- Clamps the inner ring of a crossed-roller bearing on the hub of a leg joint.
- Datum: joint axis, at the inner ring's outer end face. Z away from the ring.
- Inner ring: 70 mm bore, 84.9 mm outside. It stands 0.3 mm above the hub's face, so that the clamp always bites.
- Hub: a 43.96 mm boss for centring, and eight M3 threads on a 58 mm circle.
- Around it: a housing that turns relative to the hub, 83 mm bore from Z 1 to 4. At Z 4 it steps in to a 67 mm bore, so its shoulder lies over the retainer's rim.
- Above it: the thin wall of a gear cup at Z 4, which nothing may touch.
- Load: a tilting moment of up to 69 N·m on the bearing.
- Runs in grease. 240 a year.

Between ring and gear cup there are 4 mm, so the retainer is a flat ring 2.5 mm thick, which leaves 1.5 mm free. Raised screw heads would use that up, so the eight M3 screws are countersunk flush.

The outside diameter is 78 mm. It laps the bearing's inner ring by 4 mm all round, stays off the outer ring, and clears the moving housing by 2.5 mm around its edge and by 1.5 mm under the housing's shoulder. The 44 mm bore centres on the hub's boss, and its chamfer eases it on.

A tilt of 69 N·m pushes the inner ring's edge, 70 mm across, against the retainer with 4 × 69 / (8 × 0.07) = 493 N beside the most loaded screw. That edge lies outside the screws, and tightening them brings the retainer's bore down onto the hub, where it heels at a radius of 22.5 mm. So the screw bears 493 × (35 − 22.5) / (29 − 22.5) = 948 N, which an M3 carries easily.

All its faces are round about one axis, so it is turned, from 7075-T6, and then drilled.

CAD program (CadQuery, mm):

```python
"""Bearing retainer. The brief's datum, the inner ring's end face, lies at Z 17 here."""

import cadquery as cq

RING_TOP = 17
RETAINER_TOP = 19.5

ring = (
    cq.Workplane("XY", origin=(0, 0, RING_TOP))
    .circle(78 / 2)
    .circle(44 / 2)
    .extrude(RETAINER_TOP - RING_TOP)
    .faces("<Z")
    .edges(cq.selectors.RadiusNthSelector(0))
    .chamfer(0.5)
    .faces(">Z")
    .workplane(origin=(0, 0, RETAINER_TOP))
    .polarArray(58 / 2, 11.25, 360, 8)
    .cskHole(3.4, 6.72, 90)
)

result = ring
```
